This cross member carries the pivots of a robot's tilting fan duct. It spans the hull, whose steel side plates have inner faces 798 mm apart. Thirty are needed a year.

Measure from the tilt axis, at the machine's middle. The member's top face lies level, 200 mm below the axis. Two upright steel stands sit on it, 173 mm to each side. Each foot is 20 mm thick and 104 mm long fore and aft, centred under the axis. A third bracket, 10 mm thick, stands 375 to 385 mm to the left, from 25 mm behind the axis to 50 mm ahead.

A tilt sensor sits on top in the middle, held by two M6 screws 70 mm apart across the machine.

Each stand may bring 15 kN at the axis, up, down, forward or back. The place is wet and dirty.

A push along the machine acts well above the member and twists it, while a vertical one bends it. A closed box handles both, so I use 120 × 80 × 6 mm rectangular tube in S235, sawn to 798 mm and welded between the hull sides.

Bending: 15 kN at 226 mm from the end, over a section modulus of about 55,000 mm³, gives some 62 MPa even if the ends were free to turn. Twisting: 15 kN × 240 mm is 3.6 kN·m from each stand, which makes about 36 MPa of shear in the walls. Both are modest for this steel.

The 120 mm width lets the 104 mm feet end close to the side walls, so the top wall hardly bends under them. Two M6 threads in that wall hold the sensor. Nothing else needs machining.

CAD program (OpenSCAD, mm):

```openscad
// Pivot beam. The origin is the tube's centre, 240 mm below the tilt axis; x points forward, y to the left and z up.

$fn = 96;

HULL_Y = 407;
HULL_T = 8;
HULL_IN = HULL_Y - HULL_T;
BEAM_W = 120;
BEAM_H = 80;
BEAM_WALL = 6;
SENSOR_BOLTS = 70;
eps = 0.01;


module rounded_rectangle(w, h, r) {
    offset(r = r)
        square([w - 2 * r, h - 2 * r], center = true);
}


module box_tube(w, h, wall, length) {
    rotate([90, 0, 0])
        linear_extrude(height = length, center = true)
            difference() {
                rounded_rectangle(w, h, 1.5 * wall);
                rounded_rectangle(w - 2 * wall, h - 2 * wall, wall / 2);
            }
}


module beam() {
    difference() {
        box_tube(BEAM_W, BEAM_H, BEAM_WALL, 2 * HULL_IN);
        for (y = [-SENSOR_BOLTS / 2, SENSOR_BOLTS / 2])
            translate([0, y, BEAM_H / 2 - BEAM_WALL - eps])
                cylinder(d = 6, h = BEAM_WALL + 2 * eps);
    }
}


beam();
```
